A short conveyor carries silver bars on a belt 220 wide and 2 thick. The belt needs support between its two rollers, and the conveyor's sides need tying together.

Datum: axis of the fixed roller, on the belt's centreline; x along the belt, z up.

- Rollers of 45 mm diameter at x = 0 and x = 595. The second moves between 585 and 601 to tension the belt.
- The belt's inner surfaces run at z = +22.5 and z = -22.5. The lower strand must run free.
- Side plates, 12 thick, have their inner faces at y = ±116, with 5.5 mm holes at x = 50, 360 and 480, z = 0, screwed from outside.
- Up to seven bars of 3.11 kg rest on the support, each 200 long across the belt and 70 wide along it.
- The belt slides on it all day, indoors.
- 24 a year.

Support and cross tie can be one piece: an inverted channel that fills the 232 mm between the side plates. It is laser cut and folded from 3 mm stainless 304, which has no coating for the belt to wear off.

The top lies at z = 22.5, level with the rollers. With 3 mm inside bends, the flat between the outer radii is 232 - 12 = 220 mm, the belt's full width. The bed runs from x = 28 to 558. That leaves 5.5 mm to the fixed roller and 4.5 to the other at its innermost position.

The skirts are 40 deep and end 5 mm above the returning strand. Each has three 7 mm holes for M5 rivet nuts, since no spanner reaches inside. A bar's 30.5 N bends its 70 mm strip of sheet to about 9 MPa.

The belt slides over the top's two ends, where square laser-cut edges would scrape it. Their upper edges are therefore rounded to 1 mm. This is done on the flat blank, along the whole of both ends, so the rounding runs on over the bends and down the skirts' outer edges.

The part in CadQuery (millimetres):

```python
"""Belt bed. x = 0 is the axis of the dial that the belt serves, and z = 0 the floor: the fixed roller's axis lies at x = 370, z = 1040.5."""

import cadquery as cq

RIVET_NUT = {5: (7, 10, 5.5), 6: (9, 11, 6.5), 8: (11, 13, 8)}  # hole, length as set, thread; they take the screws in sheet and tube walls

DECK = 1065
ROLLER_D = 45
BELT_T = 2
ROLLER_Z = DECK - BELT_T - ROLLER_D / 2
SIDE_Y = 116
BED_X = (398, 928)
BED_SCREW_X = (420, 730, 850)

t, r = 3, 3  # thickness and inside bend radius
top = DECK - BELT_T
length = BED_X[1] - BED_X[0]
section = cq.Workplane("YZ", origin=(BED_X[0], 0, top - 40))

inside = (
    section.moveTo(0, (40 - t) / 2)
    .rect(2 * (SIDE_Y - t), 40 - t)
    .extrude(length)
    .edges("|X and >Z")
    .fillet(r)
)
bed = (
    section.moveTo(0, 20)
    .rect(2 * SIDE_Y, 40)
    .extrude(length)
    .edges("|X and >Z")
    .fillet(r + t)
    .cut(inside)
)

# the belt slides over both ends; the rounding runs on down the skirts
bed = bed.edges("|Y and >Z").fillet(1)

nut_holes = (
    cq.Workplane("XZ")
    .pushPoints([(x, ROLLER_Z) for x in BED_SCREW_X])
    .circle(RIVET_NUT[5][0] / 2)
    .extrude(SIDE_Y + t, both=True)
)

result = bed.cut(nut_holes)
```
